- Job: carry a robot's wrist, hand and 25 kg load from the elbow's rolling joint, with the cables inside.
- Datum: bottom of the wrist's cuff. That cuff has a bore of 93, outside 100 and is 11 mm deep. Eight M3 screws and four Ø4 dowels with M2.5 pulling threads come in radially, 5.5 and 5 mm from its bottom. The wrist's outside is Ø104.
- The elbow's steel spigot is Ø128.9 and stands 16.5 mm out of the joint's housing, against which the forearm turns with a gap of 0.5 mm. The spigot's end face lies 631.5 mm from the datum. It has ten radial M4 threads and five Ø6 dowel holes, 9 and 7 mm from that face. The joint's outside is Ø142, and a 2 mm thick rubber band must fit over the seam.
- Bending: up to 332 N m at the elbow, 100 N m at the wrist.
- Every gram here loads elbow and shoulder.
- Yearly number: 50.

Bending falls from elbow to wrist, so the link tapers with it: Ø142 at the elbow, Ø112 halfway and Ø104 at the wrist, in one smooth arc. It's sand cast in A356 round a single core, with a 5 mm wall that thins to 4 mm just short of the elbow's cuff. If the elbow's full 332 N m acted at the Ø104 wrist end, the stress there would still be only 9 MPa.

Each end mirrors what it meets. At the elbow a cuff, bore 129 and 16 mm long, slides over the steel spigot. Its outside is Ø138, so the 2 mm band finishes flush at Ø142. Countersinks keep the screw heads under the band.

At the wrist a Ø92.9 spigot enters the cuff. Its wall is 7 mm, to give the M3 threads a hold. Four Ø4 dowels take the shear: 4 × 100/(4 × 0.093) = 1.1 kN each, or about 140 MPa beside their pulling threads. Both ends are turned, then reamed together with their partners.

CAD program (FreeCAD, mm):

```python
"""Forearm."""

import FreeCAD as App
import Part
from FreeCAD import Vector

CLEAR = {2: 2.4, 3: 3.4, 4: 4.5, 5: 5.5, 6: 6.6, 8: 9, 10: 11}
REAMER_UNDER = 0.01
SUNK_HEAD = 2.24  # ISO 10642 head over its thread
SINK = 0.3  # a countersunk head lies this far under a round face
LEAD = 0.5  # lead-in chamfer
SEAM_GAP, SEAM_SLIP, BAND_T = 0.5, 0.1, 2
ELBOW_SEAM = dict(d=142, cuff=16, bore=129, m=4, screws=10, screw_z=9, dowel=6, dowel_z=7)
WRIST_SEAM = dict(d=104, cuff=11, bore=93, m=3, screws=8, screw_z=5.5, dowel=4, dowel_z=5)
ELBOW = dict(mouth=ELBOW_SEAM, branch_z=82)
WRIST = dict(branch_x=70)
CAST_WALL = 5
FOREARM = 800
FORE_WAIST = 112
FORE_L = FOREARM - ELBOW["branch_z"] - SEAM_GAP - ELBOW_SEAM["cuff"] - WRIST["branch_x"]
for s in (ELBOW_SEAM, WRIST_SEAM):
    s["dowel_hole"] = s["dowel"] - REAMER_UNDER


def section(*corners):
    """Half section of a turned shape through corners (diameter, z); a third number chamfers the corner."""
    spots, points = [Vector(c[0] / 2, 0, c[1]) for c in corners], []
    for k, (corner, spot) in enumerate(zip(corners, spots)):
        neighbours = (spots[k - 1], spots[(k + 1) % len(spots)])
        points += [spot + (n - spot).normalize() * corner[2] for n in neighbours] if corner[2:] else [spot]
    return Part.Face(Part.makePolygon(points + [points[0]]))


def revolved(face):
    return face.revolve(Vector(0, 0, 0), Vector(0, 0, 1), 360)


def turned(*corners):
    return revolved(section(*corners))


def drilled(d, depth):
    return Part.makeCylinder(d / 2, depth, Vector(0, 0, -depth))


def countersunk(m, depth, sink=0.0):
    top = SUNK_HEAD * m + 2 * sink
    return turned((0, 1), (top + 2, 1), (CLEAR[m], (CLEAR[m] - top) / 2), (CLEAR[m], -depth), (0, -depth))


def radial(count, d, z, start=0):
    outward = App.Placement(Vector(d / 2, 0, z), App.Rotation(Vector(0, 1, 0), 90))
    return [App.Placement(Vector(0, 0, 0), App.Rotation(Vector(0, 0, 1), start + k * 360 / count)) * outward
            for k in range(count)]


def placed(shape, spots):
    return [shape.transformed(spot.toMatrix()) for spot in spots]


def passage(j):
    return j["mouth"]["bore"] - 10


def cuff(s):
    """A seam's cuff, standing on z = 0."""
    outside = s["d"] - 2 * BAND_T
    return turned((s["bore"], 0), (outside, 0), (outside, s["cuff"]), (s["bore"], s["cuff"], LEAD))


def seam_spots(s, d, z=0):
    return radial(s["screws"], d, z + s["screw_z"], 180 / s["screws"])


def seam_dowels(s, d, z=0):  # in every other gap between the screws
    return radial(s["screws"] // 2, d, z + s["dowel_z"])


def cuff_holes(s, z):
    """Countersinks for a seam's screws, and holes for its dowels."""
    d = s["d"] - 2 * BAND_T
    return (placed(countersunk(s["m"], 6, SINK), seam_spots(s, d, z))
            + placed(drilled(s["dowel_hole"], 6), seam_dowels(s, d, z)))


def waisted(d0, z0, waist, d1, z1):
    """Half section of a solid between two round ends, whose side is one arc through the waist."""
    start, end = Vector(d0 / 2, 0, z0), Vector(d1 / 2, 0, z1)
    side = Part.Arc(start, Vector(waist / 2, 0, (z0 + z1) / 2), end).toShape()
    ends = Part.makePolygon([end, Vector(0, 0, z1), Vector(0, 0, z0), start])
    return Part.Face(Part.Wire([side, *ends.Edges]))


def forearm_skin(wall=0):
    return waisted(WRIST_SEAM["d"] - 2 * wall, WRIST_SEAM["cuff"] + 3 * wall, FORE_WAIST - 2 * wall,
                   ELBOW_SEAM["d"] - 2 * wall, FORE_L - 3 * wall)


def forearm_room():
    start, end = WRIST_SEAM["cuff"] + 3 * CAST_WALL, FORE_L - 3 * CAST_WALL
    wrist_bore = WRIST_SEAM["bore"] - 14
    room = revolved(forearm_skin(CAST_WALL))
    room = room.fuse(turned((0, -20), (wrist_bore, -20), (wrist_bore, start - 12), (WRIST_SEAM["d"] - 2 * CAST_WALL, start), (0, start)))
    room = room.fuse(turned((0, end), (ELBOW_SEAM["d"] - 2 * CAST_WALL, end), (passage(ELBOW), end + 10), (passage(ELBOW), FORE_L + 30), (0, FORE_L + 30)))
    return room.removeSplitter()


s = WRIST_SEAM
spigot = s["bore"] - SEAM_SLIP
arm = revolved(forearm_skin())
arm = arm.fuse(turned((0, 0), (spigot, 0, LEAD), (spigot, s["cuff"]), (0, s["cuff"])))
arm = arm.cut(forearm_room())
arm = arm.fuse(cuff(ELBOW_SEAM).translated(Vector(0, 0, FORE_L))).removeSplitter()

holes = cuff_holes(ELBOW_SEAM, FORE_L)
holes += placed(drilled(s["m"], 10), seam_spots(s, spigot))
holes += placed(drilled(s["dowel_hole"], 10), seam_dowels(s, spigot))
arm = arm.cut(holes)

result = arm
Part.show(result)
```
